Axle for an intermediate gear in a wheel drive. It also lines up the gear case with its cover plate.

- Datum: outside face of the cover plate; distances run into the case.
- Plate: 0 to 5 mm, with a 12 mm hole. A gasket follows, to 5.5.
- Gear with its bronze bush: from 8 to 21 mm, teeth centred at 14. The bush's 12 mm bore starts at 9. The hub at its plate end is 26 mm across.
- Case boss: 10 mm bore, from 21.2 to 33 mm.
- Load: up to 1,050 N across the axis at the teeth; the gear turns at 31 rpm in grease.
- The gear must stay on the case while the case is still open.
- Needed: 4,000 a year.

The gear pulls sideways with 1,050 N, so the pin is held at both ends. Between plate and boss it then sees about 6.4 N m, or 38 MPa in 12 mm.

It is turned from 42CrMo4, hardened and ground, since the bronze bush runs on it. The journal is 11.95 mm, which leaves 0.05 mm of play. The same diameter enters the plate with a tapered tip and locates the case.

The 10.03 mm shank is pressed into the boss until its shoulder seats at 21.2 mm. A 20 mm collar from 5.5 to 7.8 mm traps the gear with 0.2 mm at each side, so nothing falls out before the plate goes on.

The part in CadQuery (millimetres):

```python
"""Idler pin."""

import cadquery as cq

EDGE_BREAK = 0.5
PLATE_T = 5
IDLER_Z = 8
IDLER_PIN_D, IDLER_PIN_PLAY, IDLER_PIN_COLLAR, IDLER_SHANK_D, IDLER_SHANK_PRESS, IDLER_FLOAT = 12, 0.05, 20, 10, 0.03, 0.2
GASKET_T = 0.5
CASE_RIM = PLATE_T + GASKET_T
PIN_BOSS_FROM = 21.2
PIN_BOSS_TO = 33


def idler_pin_profile():
    """From the plate outward: the pilot, the collar that keeps the idler on the case, the journal, and the shank that is pressed in up to its shoulder."""
    c, journal, collar, shank = EDGE_BREAK, (IDLER_PIN_D - IDLER_PIN_PLAY) / 2, IDLER_PIN_COLLAR / 2, (IDLER_SHANK_D + IDLER_SHANK_PRESS) / 2
    return [(journal - 2 * c, 0), (journal, 2 * c), (journal, CASE_RIM), (collar, CASE_RIM), (collar, IDLER_Z - IDLER_FLOAT), (journal, IDLER_Z - IDLER_FLOAT),
            (journal, PIN_BOSS_FROM), (shank, PIN_BOSS_FROM), (shank, PIN_BOSS_TO - 2 * c), (shank - c, PIN_BOSS_TO)]


result = (
    cq.Workplane("XZ")
    .polyline([(0, 0), *idler_pin_profile(), (0, PIN_BOSS_TO)])
    .close()
    .revolve(360, (0, 0), (0, 1))
)
```
